The fuselage of a light drone is made of two plastic halves, 1.3 mm thick, that meet edge to edge along the top. Behind the wing this butt seam needs a piece that joins them from inside.

- Both halves are ASA; the gap between their edges is about 0.2 mm.
- The seam is free between two frames whose faces are 173.5 mm apart.
- Over that length the skin falls about 14 mm toward the tail. At 10 mm from the seam its inside lies 0.6 to 0.9 mm lower than at the seam.
- Twist from the tail puts about 1 N of shear on each millimetre of seam.
- The piece is laid in one half before the other closes over it.
- Outdoor use, -10 to 40 °C. We build 100 aircraft a year.

A butt joint in 1.3 mm sheet has almost no glue area, so the strip gives each half a lap. I make it 20 mm wide, 10 mm under each side. At 1 N/mm the glue then carries 0.1 MPa and the strip, 1 mm thick, carries 1 MPa.

It is ASA like the skins, so it grows with them in the sun and the bond isn't sheared by heat. The surface curves both along and across, so a flat-cut strip would have to be forced to it while the glue sets. Printing follows the curve directly, offset 0.15 mm from the skin for the glue. It is printed lying flat, with its beads running across the seam, the way the joint would open.

At 171 mm it stops short of both frames, so it can't hold the halves off them.

The model, in FreeCAD:

```python
"""Tail seam strip."""

import math
import FreeCAD as App
import Part
from FreeCAD import Vector

HULL_SKIN = 1.3
BOND = 0.15
DRAFT = 0.025  # lean of the fuselage halves from their parting
HULL = [  # y, half width, belly, back, widest line, fullness below and above it
    (14, 0, 154, 154, 154, 2, 2),
    (35, 31, 126, 184, 154, 2.1, 2.1),
    (70, 50, 115, 203, 158, 2.2, 2.2),
    (120, 66, 109, 221, 164, 2.3, 2.3),
    (190, 80, 106, 236, 173, 2.45, 2.4),
    (270, 87, 104, 245, 182, 2.6, 2.4),
    (360, 88, 103, 251, 189, 2.6, 2.4),
    (470, 85, 103, 254, 191, 2.6, 2.7),
    (590, 77, 105, 240, 190, 2.6, 2.5),
    (720, 65, 108, 220, 178, 2.55, 2.3),
    (850, 52, 112, 207, 169, 2.45, 2.3),
    (980, 41, 118, 197, 163, 2.3, 2.2),
    (1080, 31, 127, 189, 161, 2.1, 2.1),
    (1132, 24, 137, 185, 161, 2, 2),
]
NOSE_Y = HULL[0][0]
THRUST_Z = HULL[-1][4]
SEAM_STRIP, SEAM_STRIPS = (20, 1), {"Nose seam strip": (138, 234, -1), "Belly seam strip": (585, 789, -1), "Back seam strip": (585, 789, 1), "Tail seam strip": (794, 965, 1)}  # first and last y, up or down
GEAR_Y = 276
GEAR_BULGE = (3.6, 50, 19, 38)  # depth, x of its crown, spread across and along


def curve(points):
    spline = Part.BSplineCurve()
    spline.interpolate(Points=points, Parameters=[float(k) for k in range(len(points))])
    return spline.toShape()


def between(first, second):
    """The face between two curves that run the same way."""
    return Part.Face(Part.Wire([
        curve(first),
        Part.LineSegment(first[-1], second[-1]).toShape(),
        curve(second[::-1]),
        Part.LineSegment(second[0], first[0]).toShape(),
    ]))


def hull_row(y):
    """The rows of HULL, smoothly between their stations."""
    knots, rows, at = [math.sqrt(r[0] - NOSE_Y) for r in HULL], [r[1:] for r in HULL], math.sqrt(max(y - NOSE_Y, 1e-6))
    k = min(sum(t <= at for t in knots) - 1, len(knots) - 2)

    def slopes(i):
        a, b = max(i - 1, 0), min(i + 1, len(knots) - 1)
        if i in (a, b):
            return [(q - p) / (knots[b] - knots[a]) for p, q in zip(rows[a], rows[b])]
        h0, h1 = knots[i] - knots[a], knots[b] - knots[i]
        return [((q - p) / h0 * h1 + (r - q) / h1 * h0) / (h0 + h1) for p, q, r in zip(rows[a], rows[i], rows[b])]

    h = knots[k + 1] - knots[k]
    t = (at - knots[k]) / h
    return [(1 + 2 * t) * (1 - t) ** 2 * a + t * (1 - t) ** 2 * h * p + t * t * (3 - 2 * t) * b + t * t * (t - 1) * h * q for a, b, p, q in zip(rows[k], rows[k + 1], slopes(k), slopes(k + 1))]


def inset_row(y, inset):
    half, belly, back, mid, below, above = hull_row(y)
    lean = math.atan((hull_row(y + 0.01)[0] - half) / 0.01)
    side = inset * math.cos(lean)
    return y + inset * math.sin(lean), half - side, belly + side, back - side, mid, below, above


def bulge(x, y):
    """The belly swells toward the corners of the main leg."""
    depth, crown, wide, long = GEAR_BULGE
    return depth * math.exp(-(((abs(x) - crown) / wide) ** 2) - ((y - GEAR_Y) / long) ** 2)


def in_hull(point, inset):
    x, y, z = abs(point.x), point.y, point.z
    _, half, belly, back, mid, below, above = inset_row(2 * y - inset_row(y, inset)[0], inset)
    high, power, rise = (back - mid, above, z - mid) if z > mid else (mid - belly, below, mid - z - bulge(x, y))
    return (x / half) ** power + (abs(rise) / (high - DRAFT * x)) ** power < 1


def reach(start, way, inset=0.0):
    """From a point inside the fuselage to its surface."""
    start, way, near, far = Vector(*start), Vector(*way).normalize(), 0, 130
    while far - near > 0.002:
        middle = (near + far) / 2
        near, far = (middle, far) if in_hull(start + way * middle, inset) else (near, middle)
    return start + way * near


INSIDE = HULL_SKIN + BOND
name = "Tail seam strip"

(wide, thick), (y0, y1, way) = SEAM_STRIP, SEAM_STRIPS[name]
arc = lambda y, inset: [reach((wide * (k / 8 - 0.5), y, THRUST_Z), (0, 0, way), inset) for k in range(9)]
stations = [y0 + (y1 - y0) * k / 12 for k in range(13)]
outer = [arc(y, INSIDE) for y in stations]
inner = [arc(y, INSIDE + thick) for y in stations]

faces = [between(outer[0], inner[0]), between(outer[-1], inner[-1])]
for arcs in (outer, inner):
    faces += Part.makeLoft([Part.Wire([curve(points)]) for points in arcs], False, True).Faces
for end in (0, -1):
    rim = [points[end] for points in outer] + [points[end] for points in inner[::-1]]
    faces.append(Part.Face(Part.makePolygon(rim + rim[:1])))

strip = Part.Solid(Part.Shell(faces))
if strip.Volume < 0:
    strip.reverse()

result = strip
Part.show(result)
```
